A towing link swings slowly on a fixed stainless pin, 43.8 mm in diameter, and needs a replaceable bearing between them that works in open sea water without seals or regular greasing. The link is 31.75 mm thick with a 50 mm bore; outboard of its face is a gap of 3.45 mm to a fixed retaining washer, 78 mm in diameter, which has wire holes starting 33.5 mm from the centre that must stay clear. Hoisting in a swell pulls the link across the pin with 19.9 kN, the link must keep a little end play, and four bearings a year are wanted.

The load is high, the motion slow and the water salty. Phosphor bronze suits all three and runs on stainless steel without seizing. At four a year the bush is simply turned from bar.

The bore is turned to 44 mm, 0.2 mm over the pin. Pressing the bush into the link closes it by about 0.05 mm, and the 0.15 mm that is left still keeps a little grit or salt from locking it. Counting only the 31 mm inside the link, 19,900 / (44 × 31) gives about 15 MPa on average; pressure is higher toward one end if the link tilts.

The outside is 50.06 mm, a 0.06 mm press fit that makes the bush turn with the link. A small lead at the inner end starts it straight, and that end stops 0.2 mm inside the link's face so that it does not rub.

A 3 mm flange keeps the link off the retaining washer and leaves 0.45 mm of end play. At 64 mm across, it stays 1.5 mm inside the wire holes.

The part in build123d (millimetres):

```python
"""Pivot bush. Under the 19.9 kN of a hoist in a swell, its bore bears 15 MPa on average and 55 at most."""

from build123d import *

LINK_T = 31.75
JOURNAL_D = 44
BUSH_D = 50
BUSH_PRESS = 0.06
BUSH_FLANGE = 3
COLLAR_D = 64


def turned(profile):
    """A round piece from its (diameter, z) corners."""
    with BuildPart() as piece:
        with BuildSketch(Plane.XZ):
            Polygon(*[(d / 2, z) for d, z in profile], align=None)
        revolve(axis=Axis.Z)
    return piece.part


def pivot_bush_profile():
    seat = BUSH_D + BUSH_PRESS
    return [(seat - 1, 0.2 - LINK_T), (seat, 1.2 - LINK_T), (seat, 0), (COLLAR_D, 0), (COLLAR_D, BUSH_FLANGE)]


profile = pivot_bush_profile()

result = turned([(JOURNAL_D, profile[0][1]), *profile, (JOURNAL_D, BUSH_FLANGE)])
```
